A desk ornament has a speed knob on its flat metal base. This part stands on the base, carries the potentiometer and lifts the knob to a comfortable height.

Heights are from the base's top; the knob's axis is the centre.
- Potentiometer: body 9.5 x 11 x 6.5 high, tags 1.5 below it, M7 x 0.75 bush 5 long, shaft 9.3 long from the body's face, nut 2 high.
- Knob: 17.4 diameter, underside at 11.8, recessed for the nut; its shaft bore ends at 18.0.
- Two M2 x 8 screws come up through the 4.5 thick base, 9.7 either side of the axis.
- Wires enter through a 9 mm hole on the axis.
- It is in full view and should look like a small piece of machinery.
- Indoor use; 1,000 a year.

The knob fixes the height of the potentiometer. Its bore ends at 18.0 and the shaft is 9.3 long, so the body's face can sit no higher than 8.7. I set it at 8.5, which also leaves 0.5 mm under the tags.

The block is milled from 6061 from above and below, with the ribs cut from each side, and anodised gold. A 13.4 x 13 mm pocket takes the body, with 2.6 mm corners for the cutter. The roof is 2.8 mm thick, so roof and nut use 4.8 of the 5 mm of thread. A round collar, 16 mm across, ends at 11.3 and leaves 0.5 mm under the knob.

The plan is 25 x 19 mm. That length leaves 2 mm of metal between each M2 thread and the pocket, and 1.8 mm outside it. The threads are blind, 4.2 deep for 3.5 mm of screw, so no screw shows on top. Three ribs stand 0.8 mm proud on each long side for the machined look.

The part in build123d (millimetres):

```python
"""Knob block."""

import math
from functools import cache
from build123d import *

M16, M2, M25 = 1.6, 2.0, 2.5
PITCH = {M16: 0.35, M2: 0.4, M25: 0.45}
BASE_THREAD = 4.2
KNOB_X = 36.5
KNOB_D = 17.4
BLOCK_L, BLOCK_W, BLOCK_H, BLOCK_COLLAR, BLOCK_ROOM, BLOCK_CHAMFER = 25, 19, 10, 1.3, 8.5, 0.8
BLOCK_RIBS = ((-7.5, 3.5, 7), (0, 5.5, 8.3), (7.5, 3.5, 7))  # x, width, height
BLOCK_SCREWS = [(KNOB_X - 9.7, 0), (KNOB_X + 9.7, 0)]
POT_BUSH = 7
PANEL_PLAY = 0.2


def rounded(corners, grow=0.0):
    """A face inside corners that are rounded by tangent arcs, grown all round by grow."""
    points = [Vector(c[0], c[1]) for c in corners]
    count = len(points)
    ways = [(points[(k + 1) % count] - p).normalized() for k, p in enumerate(points)]
    lengths = [(points[(k + 1) % count] - p).length for k, p in enumerate(points)]
    turns = [math.atan2(ways[k - 1].cross(w).Z, ways[k - 1].dot(w)) for k, w in enumerate(ways)]
    wants = [c[2] * math.tan(abs(t) / 2) if len(c) > 2 else 1e6 for c, t in zip(corners, turns)]
    room = lambda k, other, length: length - min(wants[other % count], length / 2) if wants[other % count] < wants[k] else max(length / 2, length - wants[other % count])
    cuts = [min(wants[k], room(k, k - 1, lengths[k - 1]), room(k, k + 1, lengths[k])) if abs(turns[k]) > 1e-3 else 0 for k in range(count)]
    out = lambda way: Vector(way.Y, -way.X) * math.copysign(1, sum(turns)) * grow
    edges, ends = [], []
    for k, p in enumerate(points):
        middle = (ways[k - 1] + ways[k]).normalized()
        if cuts[k] == 0:
            ends.append((p + out(middle) / math.cos(turns[k] / 2),) * 2)
            continue
        ends.append((p - ways[k - 1] * cuts[k] + out(ways[k - 1]), p + ways[k] * cuts[k] + out(ways[k])))
        crest = p + (ways[k] - ways[k - 1]).normalized() * cuts[k] * math.tan(abs(turns[k]) / 4) + out(middle)
        edges.append(Edge.make_three_point_arc(ends[k][0], crest, ends[k][1]))
    edges += [Edge.make_line(ends[k - 1][1], ends[k][0]) for k in range(count) if (ends[k - 1][1] - ends[k][0]).length > 1e-6]
    face = Face(Wire(edges))
    return face if face.normal_at().Z > 0 else -face


def tapped(at, into, d, depth):
    """The room of a blind thread and of its tap drill."""
    plane = Plane(Vector(at), z_dir=into)
    return Solid.make_cylinder(d / 2, depth, plane) + Solid.make_cylinder((d - PITCH[d]) / 2, depth + 2 * PITCH[d], plane)


@cache
def make_knob_block():
    with BuildPart() as block:
        with BuildSketch() as plan:
            Rectangle(BLOCK_L, BLOCK_W)
            chamfer(plan.vertices(), 1.5)
        extrude(amount=BLOCK_H)
        chamfer(block.faces().sort_by(Axis.Z)[-1].edges(), BLOCK_CHAMFER)
        Cylinder(KNOB_D / 2 - 0.7, BLOCK_H + BLOCK_COLLAR, align=(Align.CENTER, Align.CENTER, Align.MIN))
        with BuildSketch(Plane.XZ):
            for x, w, h in BLOCK_RIBS:
                add(rounded([(x - w / 2, 0, 0), (x + w / 2, 0, 0), (x + w / 2, h - w / 3, 2), (x, h + 0.2, 1), (x - w / 2, h - w / 3, 2)]))
        extrude(amount=BLOCK_W / 2 + 0.8, both=True)
        with BuildSketch():  # room for the potentiometer
            RectangleRounded(13.4, 13, 2.6)
        extrude(amount=BLOCK_ROOM, mode=Mode.SUBTRACT)
        Hole((POT_BUSH + PANEL_PLAY) / 2)
        for x, y in BLOCK_SCREWS:
            add(tapped((x - KNOB_X, y, 0), (0, 0, 1), M2, BASE_THREAD), mode=Mode.SUBTRACT)
    return block.part


result = make_knob_block()
```
